This piece covers one corner of a robot cell's platform, a field of 2,500 x 1,000 mm on steel beams. Taking the outer corner as datum, with x along the long side, beams 80 mm wide run across under it, centred at x = 40, 900, 1,700 and 2,420 mm, and one more lies along the outer long edge. The last 40 mm lie on a beam of the neighbouring platform section, which has M8 threads at (2480, 250) and (2480, 750); this joint must come apart for transport. Threaded lifting blocks for M24 eye bolts stand beneath (105, 105) and (2355, 105) and must stay reachable from above. People walk here with wheels, 1.5 kN at one spot, and nothing may stick up to trip them. We build 12 platforms a year.

The widest gap between beams is 780 mm. On a 10 mm plate, with about 400 mm of its width helping, 1.5 kN gives 1,500 x 780 / 4 / 6,700 = 44 MPa and roughly 2 mm of sag. S235 is enough, and it welds to the beams and to the next plate.

The blank is laser cut to 2,500 x 1,000 mm. Two 26 mm holes over the lifting blocks let an M24 eye bolt through.

The two holes over the neighbour's beam are countersunk for M8, 18.2 mm across at the top. The cone is under 5 mm deep, so half the plate's thickness is left below it, and the heads lie below the walking surface. They sit in the middle of the 40 mm lap.

The model, in build123d:

```python
"""Deck plate A."""

import math
from collections import namedtuple
from build123d import *

PLATFORM = (5000, 4000, 150)
FLOOR = PLATFORM[2]
MOUNT = (4240, 1970, 1775)  # where axis 1 meets the column's face
STOCK = 3
LEAD = 1
PITCH = {3: 0.5, 4: 0.7, 5: 0.8, 6: 1, 8: 1.25, 10: 1.5, 12: 1.75, 16: 2, 20: 2.5, 24: 3}
TAP_DRILL = {3: 2.5, 4: 3.3, 5: 4.2, 6: 5, 8: 6.8, 10: 8.5, 12: 10.2, 16: 14, 20: 17.5, 24: 21}
CLEAR = {3: 3.4, 4: 4.5, 5: 5.5, 6: 6.6, 8: 9, 10: 11, 12: 13.5, 16: 17.5, 20: 22}
SINK = {8: 18.2}
X, Y, Z, ORIGIN = Vector(1, 0, 0), Vector(0, 1, 0), Vector(0, 0, 1), Vector(0, 0, 0)
CUT = Mode.SUBTRACT


def facing(way, at=ORIGIN):
    """The plane through a point that looks along way; its x is the piece's x, or y if it looks along x."""
    return Plane(at, x_dir=Y if abs(way.X) > 0.9 else X, z_dir=way)


def square(x, y=None):
    return [(i * x, j * (y or x)) for i, j in ((1, 1), (-1, 1), (-1, -1), (1, -1))]


def spots(plane, points, z=0):
    return [plane.from_local_coords((x, y, z)) for x, y in points]


def outline(corners, radius=0):
    """A closed sketch; a corner is (x, y), or (x, y, its own radius)."""
    points = [c[:2] for c in corners]
    clockwise = sum(a[0] * b[1] - a[1] * b[0] for a, b in zip(points, points[1:] + points[:1])) < 0
    with BuildSketch() as sketch:
        Polygon(*points[:: -1 if clockwise else 1], align=None)
        for x, y, *own in corners:
            if r := own[0] if own else radius:
                fillet(sketch.vertices().sort_by_distance((x, y, 0))[0], r)
    return sketch.sketch


def rectangle(x0, x1, y0, y1, radius=0):
    return outline([(x0, y0), (x1, y0), (x1, y1), (x0, y1)], radius)


def discs(d, points=((0, 0),)):
    with BuildSketch() as sketch:
        with Locations(*points):
            Circle(d / 2)
    return sketch.sketch


def prism(sketch, z0, z1, plane=Plane.XY, draft=0, mode=Mode.ADD):
    """Extrudes a sketch from z0 to z1 of a plane; with draft it narrows toward z1."""
    way = plane.z_dir * math.copysign(1, z1 - z0)
    faces = [f if f.normal_at().dot(way) > 0 else -f for f in (plane.offset(z0) * sketch).faces()]
    return extrude(faces, abs(z1 - z0), taper=draft, mode=mode)


def turned(profile, plane=Plane.XY, mode=Mode.ADD):
    """Revolves a half section of (radius, z) about a plane's normal."""
    section = Plane(plane.origin, x_dir=plane.x_dir, z_dir=-plane.y_dir) * outline(profile)
    return revolve(section.faces(), Axis(plane.origin, plane.z_dir), mode=mode)


Land = namedtuple("Land", "way at d inner over spigot", defaults=(0, STOCK + 1, False))  # a round face; spigot: what stands inside it is a fit
Pad = namedtuple("Pad", "way at length width over", defaults=(STOCK + 1,))  # a rectangular face
Bore = namedtuple("Bore", "way at d depth cored fit", defaults=(0, True))  # cored: the hole that is there before
Groove = namedtuple("Groove", "way at bore d width")  # for a circlip; at is its deeper wall
Pocket = namedtuple("Pocket", "way at sketch depth")
Drill = namedtuple("Drill", "way points d depth ream", defaults=(False,))
Tap = namedtuple("Tap", "way points d depth through", defaults=(False,))
Sink = namedtuple("Sink", "way points d depth")  # a countersunk hole for ISO 10642
Seat = namedtuple("Seat", "way points d over")  # a spot face or counterbore with its floor at the points


def drill_tip(d):
    return d / 2 / math.tan(math.radians(59))


def tap_drill_depth(tap):
    return tap.depth + 2 * PITCH[tap.d]


def machine(cuts):
    """Takes machined features from the piece that is being built."""
    for c in cuts:
        if isinstance(c, Land):
            inner = [(c.inner / 2, c.over), (c.inner / 2, 0)]
            turned([(c.d / 2, 0), (c.d / 2, c.over), *inner], facing(c.way, c.at), CUT)
        elif isinstance(c, Pad):
            prism(outline(square(c.length / 2, c.width / 2)), 0, c.over, facing(c.way, c.at), mode=CUT)
        elif isinstance(c, Bore):
            mouth = [(c.d / 2, -LEAD), (c.d / 2 + LEAD, 0)] if c.fit else [(c.d / 2, 0)]
            turned([(0, -c.depth), (c.d / 2, -c.depth), *mouth, (0, 0)], facing(c.way, c.at), CUT)
        elif isinstance(c, Groove):
            prism(discs(c.d), 0, c.width, facing(c.way, c.at), mode=CUT)
        elif isinstance(c, Pocket):
            prism(c.sketch, 0, -c.depth, facing(c.way, c.at), mode=CUT)
        else:
            r = c.d / 2
            if isinstance(c, Seat):
                profile = [(0, 0), (r, 0), (r, c.over), (0, c.over)]
            elif isinstance(c, Sink):
                r, mouth = CLEAR[c.d] / 2, SINK[c.d] / 2
                profile = [(0, -c.depth), (r, -c.depth), (r, r - mouth), (mouth, 0), (0, 0)]
            elif isinstance(c, Drill):
                profile = [(0, -c.depth - drill_tip(c.d)), (r, -c.depth), (r, 0), (0, 0)]
            else:
                core, deep = TAP_DRILL[c.d], tap_drill_depth(c)
                rest = [(0, -c.depth)] if c.through else [(0, -deep - drill_tip(core)), (core / 2, -deep), (core / 2, -c.depth)]
                profile = [*rest, (r, -c.depth), (r, 0), (0, 0)]
            hole = turned(profile, mode=Mode.PRIVATE)
            add([facing(c.way, p).location * hole for p in c.points], mode=CUT)


SKIM = 3
COLUMN_X = MOUNT[0] - SKIM
COLUMN = Pos(COLUMN_X, MOUNT[1], FLOOR)
COLUMN_WIDE = 610
FOOT_LENGTH = 470
COLUMN_ANCHORS = [(x, y) for x in (300, 420) for y in (-250, 0, 250)]
Tube = namedtuple("Tube", "wide high wall length start end", defaults=(0, 0))  # along z; a mitre moves its end by the tangent times x
CONVEYOR_LENGTH = 2000
CONVEYOR_WIDTH = 1000
LEG = 40
LEG_WALL = 3
LEG_X = (25, CONVEYOR_LENGTH - 25)
LEG_OUT = 24
LEG_ANCHORS = [(-36, 0), (36, 0)]
LONG_LEG, SHORT_LEG = (Tube(LEG, LEG, LEG_WALL, length) for length in (394, 96))
CONVEYORS = [(Pos(2912, 580, FLOOR), LONG_LEG.length), (Pos(690, 1812, FLOOR), SHORT_LEG.length), (Pos(675, 3095, FLOOR), SHORT_LEG.length)]  # entrance, tire exit, wheel exit
LEG_SPOTS = [(x, s * (CONVEYOR_WIDTH / 2 + LEG_OUT)) for s in (1, -1) for x in LEG_X]
HOOK_STAND, LOWER_STAND, UPPER_STAND = Pos(1683, 1143, FLOOR), Pos(2388, 1187, FLOOR), Pos(2000, 2453, FLOOR)
STAND_ANCHORS = square(125)
UPPER_ANCHORS = square(120, 42)
DECK_THICK, DECK_GRID = 10, (2, 4)  # eight plates that the laser's table takes; the four of each section are butt welded and ground flush, and the joint between the sections is only screwed
DECK_PLATE = (PLATFORM[0] / DECK_GRID[0], PLATFORM[1] / DECK_GRID[1])
DECK_CORNERS = [(i * DECK_PLATE[0], j * DECK_PLATE[1]) for i in range(DECK_GRID[0]) for j in range(DECK_GRID[1])]
BEAM = (80, FLOOR - DECK_THICK)
SPLIT = DECK_PLATE[0] - BEAM[0] / 2
HALVES, SPLIT_SCREWS = [(0, SPLIT), (SPLIT, PLATFORM[0])], [(DECK_PLATE[0] - 20, y) for y in range(250, PLATFORM[1], 500)]
PAD_BAY = (COLUMN_X - BEAM[0] / 2, COLUMN_X + FOOT_LENGTH + BEAM[0] / 2)
SPINE_Y = [MOUNT[1] + s * (COLUMN_WIDE + BEAM[0]) / 2 for s in (-1, 1)]  # two rows of short beams lead the column's moment under the arm
JACK = 50
JACK_HOLE = 26
JACK_OFF = (BEAM[0] + JACK) / 2
JACKS = [*[(x, y) for a, b in HALVES for x in (a + BEAM[0] + JACK / 2, b - BEAM[0] - JACK / 2) for y in (BEAM[0] + JACK / 2, 2450, PLATFORM[1] - BEAM[0] - JACK / 2)],
         *[(x, y) for x in (PAD_BAY[0] - JACK_OFF, PAD_BAY[1] + JACK_OFF) for y in (SPINE_Y[0] - JACK_OFF, SPINE_Y[1] + JACK_OFF)]]
LEG_HOLES = [(at * Pos(x + a, y + b)).position for at, _ in CONVEYORS for x, y in LEG_SPOTS for a, b in LEG_ANCHORS]
STAND_HOLES = [(at * Pos(p)).position for at, holes in ((HOOK_STAND, STAND_ANCHORS), (LOWER_STAND, STAND_ANCHORS), (UPPER_STAND, UPPER_ANCHORS)) for p in holes]


def on_deck(k, points):
    """Those of the points that lie on a plate, from its corner."""
    x, y = DECK_CORNERS[k]
    return [(p.X - x, p.Y - y) for p in points if 0 < p.X - x < DECK_PLATE[0] and 0 < p.Y - y < DECK_PLATE[1]]


def deck_plan(k):
    with BuildSketch() as plan:
        add(rectangle(0, DECK_PLATE[0], 0, DECK_PLATE[1]))
        for d, points in ((CLEAR[20], [(COLUMN * Pos(p)).position for p in COLUMN_ANCHORS]), (JACK_HOLE, map(Vector, JACKS))):
            if holes := on_deck(k, points):
                add(discs(d, holes), mode=CUT)
    return plan.sketch


def deck_cuts(k):
    taps, sinks = (spots(Plane.XY, on_deck(k, points), DECK_THICK) for points in (LEG_HOLES + STAND_HOLES, map(Vector, SPLIT_SCREWS)))
    return [c for c in (Tap(Z, taps, 8, DECK_THICK + 1, True), Sink(Z, sinks, 8, DECK_THICK + 1)) if c.points]


k = 0
sketch = deck_plan(k)
thick = DECK_THICK
cuts = deck_cuts(k)

with BuildPart() as sheet:
    prism(sketch, 0, thick)
    machine(cuts)

result = sheet.part
```
